- Backbone of a stacker's carriage; 200 a year.
- Datum: floor, centreline, lowered; load side in front.
- Two forks, channels open below, 188 wide, 6 thick, z 35 to 90, middles at y ±246; each brings 4.9 kN at 600 in front. Bars 15 thick inside their walls run on through the plate to its back.
- Fixed legs, y ±182 to ±310, pass beneath, tops at z 81.
- Roller arms behind, y ±335 to ±355, z 100 to 424.
- Chain anchors behind, four M10 each: y ±274.5 and ±319.5, z 259 and 289; 5.5 kN each. Pallets touch the front.
- A floor scanner behind looks forward below z 70, y ±80.
- Camera, 190 wide, z 314 to 373, hung by M6 at y ±78.
- Hinged heel plate: M4 behind at z 207, y 0 and ±120; springs y ±110, z 136; stop screws y ±150, z 135; M8 x 1 switch y -172, z 165.
- Shelf behind: M5 at z 404, y 25 and 165.
- Room: y ±400.

Everything on the carriage meets here, so it is one S355 plate, 30 thick, 796 wide, from z 35 to 424. It is plasma-cut. Holes are drilled after welding, so heat doesn't shift them.

Two notches, 176 wide and up to z 84, let the legs through with 3 mm above them, and 9 mm between them and the forks' bars. The forks' walls butt on the plate beside the notches. Each outer wall, at y 334 to 340, lies almost in line with a roller arm, whose foot starts 10 mm above the fork. So most of the fork's moment crosses the plate there by a short path, on which the plate bends.

A shallower recess in the middle gives the scanner its view. The window above is 480 wide, narrowing to 420, and holds the camera.

The thickness lets the M10 heads sink flush on the pallet's side. It also takes blind pockets for the heel plate's springs, and counterbores from behind for its stop screws. The camera's M6 screws pass down through the 51 mm lintel.

CAD program (CadQuery, mm):

```python
"""Carriage plate. x runs from the truck's bumper toward the load; the plate's front lies at x 503."""

import cadquery as cq

LENGTH = 1653
WIDTH = 856
BUMPER_T = 28
HALF = WIDTH / 2 - BUMPER_T
SKIN = 2
MAST_Y = HALF - SKIN
CHAIN_Y = 297
FORK_L = 1150
FORK_W = 188
FORK_SPREAD = 680
FORK_TOP = 90
FORK_T = 6
FORK_R = 8
HEEL_X, FORK_Y = LENGTH - FORK_L, (FORK_SPREAD - FORK_W) / 2
CARRIAGE_T, CARRIAGE_Z, SILL_Z, LINTEL_Z = 30, (35, 424), 220, 373
BACK_X = HEEL_X - CARRIAGE_T
FORK_INSIDE, FORK_UNDER = FORK_W / 2 - FORK_T, FORK_TOP - FORK_T
ANCHOR_Z = 274
ANCHOR_HOLES = [(a * 22.5, b * 15) for a in (-1, 1) for b in (-1, 1)]
SPRING_L = 25
COILS = {  # outer diameter, wire, active coils, free and fitted length
    "Heel spring": (14, 1.2, 6, 33, SPRING_L),
}
KNOB_Y = 150
FLAP_SWITCH = (-172, 165)
FLAP_STOPS, FLAP_STOP_D, FLAP_STOP_X = [(s * KNOB_Y, 135.3) for s in (-1, 1)], 18, 492.45  # counterbores for the screws' heads
FLAP_SPRINGS, FLAP_SEAT_X = [(y, 136) for y in (-110, 110)], 487.3
HINGE_HOLES = [(y, SILL_Z - 13) for y in (-120, 0, 120)]
CAMERA_HOLES = [(HEEL_X - CARRIAGE_T / 2, y) for y in (-78, 78)]
SHELF_HOLES = [(y, 404) for y in (25, 165)]
PITCHES = {2: 0.4, 3: 0.5, 4: 0.7, 5: 0.8, 6: 1, 8: 1.25, 10: 1.5, 12: 1.75}
CLEAR = {2: 2.4, 3: 3.4, 4: 4.5, 5: 5.5, 6: 6.6, 8: 9, 10: 11, 12: 13.5}
SINK, DRILL_POINT = 2.24, 0.6  # a countersink across, in screw diameters; the slope of a 118 degree point


def cross(x):
    """The upright plane across the truck at x, with y and z as its axes; it faces +x."""
    return cq.Workplane("YZ", origin=(x, 0, 0))


def moved(points, *centres):
    return [(a + u, b + v) for a, b in centres for u, v in points]


def both(half):
    """An outline that is symmetric about its first coordinate's zero."""
    return [*half, *[(-c[0], *c[1:]) for c in reversed(half)]]


def slab(corners):
    """A polygon through the plate's thickness; a corner's third number is its radius."""
    body = cross(BACK_X).polyline([c[:2] for c in corners]).close().extrude(CARRIAGE_T)
    for r in sorted({c[2] for c in corners if len(c) > 2}):
        body = (
            body.edges("|X")
            .filter(lambda e: (round(e.Center().y), round(e.Center().z), r) in corners)
            .fillet(r)
        )
    return body


def drill_pocket(body, way, x, points, d, height):
    """A hole with the drill's point, open toward +x (way 1) or -x (way -1); its full diameter ends at x."""
    pocket = (
        cq.Workplane("XY")
        .polyline([(-way * d / 2 * DRILL_POINT, 0), (0, d / 2), (way * height, d / 2), (way * height, 0)])
        .close()
        .revolve(360, (0, 0, 0), (1, 0, 0))
    )
    for y, z in points:
        body = body.cut(pocket.translate((x, y, z)))
    return body


ANCHOR_BOLTS = moved(ANCHOR_HOLES, (CHAIN_Y, ANCHOR_Z), (-CHAIN_Y, ANCHOR_Z))

(z0, z1), inner, outer = CARRIAGE_Z, FORK_Y - FORK_INSIDE, FORK_Y + FORK_INSIDE
plate = slab(both([(80, 70, 4), (80, z0), (inner, z0), (inner, FORK_UNDER, FORK_R), (outer, FORK_UNDER, FORK_R), (outer, z0), (MAST_Y, z0, 4), (MAST_Y, z1, 4)]))
plate = plate.cut(slab(both([(240, SILL_Z, 8), (240, 295, 8), (210, 295, 4), (210, LINTEL_Z, 8)])))

plate = drill_pocket(plate, 1, FLAP_SEAT_X + DRILL_POINT, FLAP_SPRINGS, COILS["Heel spring"][0] + 2, CARRIAGE_T)  # each spring centres on the drill's point
plate = drill_pocket(plate, -1, FLAP_STOP_X, FLAP_STOPS, FLAP_STOP_D, CARRIAGE_T)

# ISO 10642 screws and through holes from the front
plate = (
    plate.copyWorkplane(cross(HEEL_X))
    .pushPoints(ANCHOR_BOLTS)
    .cskHole(CLEAR[10], SINK * 10, 90, depth=CARRIAGE_T)
    .copyWorkplane(cross(HEEL_X))
    .pushPoints(FLAP_STOPS)
    .hole(CLEAR[10], CARRIAGE_T)
    .copyWorkplane(cross(HEEL_X))
    .pushPoints([FLAP_SWITCH])
    .hole(8, CARRIAGE_T)  # M8 x 1
    .copyWorkplane(cq.Workplane("XY", origin=(0, 0, z1)))
    .pushPoints(CAMERA_HOLES)
    .cskHole(CLEAR[6], SINK * 6, 90, depth=z1 - LINTEL_Z)
)

# threads from the back, each with its core hole running on under it
for points, m, depth, core_depth in (
    (HINGE_HOLES, 4, 10, 10 + 2 * PITCHES[4]),
    (SHELF_HOLES, 5, 12, CARRIAGE_T),
):
    plate = (
        plate.copyWorkplane(cross(BACK_X))
        .pushPoints(points)
        .circle(m / 2)
        .cutBlind(depth)
        .copyWorkplane(cross(BACK_X))
        .pushPoints(points)
        .circle((m - PITCHES[m]) / 2)
        .cutBlind(core_depth)
    )

result = plate
```
